Where a motor's power socket is screwed to the housing, leads pass through a window. This part keeps oil and water out of it.

- It lies in a recess under the socket: 19.6 × 16.2 mm, corners of 3 mm radius, 1.15 mm deep. The socket's base closes flat on the housing around it.
- Inside the recess, measured from its centre, it must clear a block that reaches 6.9 mm to each side and 5.2 mm rearward, and a metal earth boss that reaches 5.6 mm forward.
- The socket's two small M2 screws supply all the clamping force.
- Protection IP67; about 95 °C; machine oil.
- It should stay in the recess while the socket is turned over and fitted.
- 50,000 pieces a year.

Two M2 screws cannot press a wide gasket flat, so the strip is narrow: 1.6 mm. It is cut from 1.5 mm nitrile sheet, which resists the oil, and the recess squeezes it to 1.15, by 23%.

Rubber keeps its volume, so the strip must be free to spread. Squeezed, it grows to about 1.6 × 1.5 / 1.15 = 2.1 mm wide, which is 0.5 more. The outside is 19.5 × 16.1 mm and lies against the recess's wall with 0.05 to spare, so nearly all of that goes inward. The inside edge is 6.45 mm forward of centre, and the earth boss ends at 5.6; the bulge fits between them.

The outer corners follow the recess at 3 mm and the inner ones are 1.4, so the strip has one width all round. The close outline also keeps it from shifting, but doesn't grip it: with 0.05 to spare all round, a dry gasket could drop out as the socket is turned over. So before it is laid in, the recess's floor gets a thin smear of silicone grease under the strip, which holds its 0.2 g until the screws are in and doesn't harm nitrile.

The model, in build123d:

```python
"""Power gasket."""

from build123d import *

GASKET_T = 1.5
SOCKET_GASKET_WEB, RECESS_CORNER = 1.6, 3  # the strip's width, and the radius of the recess's corners; squeezed, the strip bulges inward
POWER_RECESS = (19.6, 16.2)


def grown(size, by):
    return size[0] + 2 * by, size[1] + 2 * by


recess = POWER_RECESS

outside = grown(recess, -0.05)  # too loose to grip: a smear of silicone grease holds it until the socket is screwed down
with BuildPart() as gasket:
    with BuildSketch():
        RectangleRounded(*outside, RECESS_CORNER)
        RectangleRounded(*grown(outside, -SOCKET_GASKET_WEB), RECESS_CORNER - SOCKET_GASKET_WEB, mode=Mode.SUBTRACT)
    extrude(amount=GASKET_T)

result = gasket.part
```
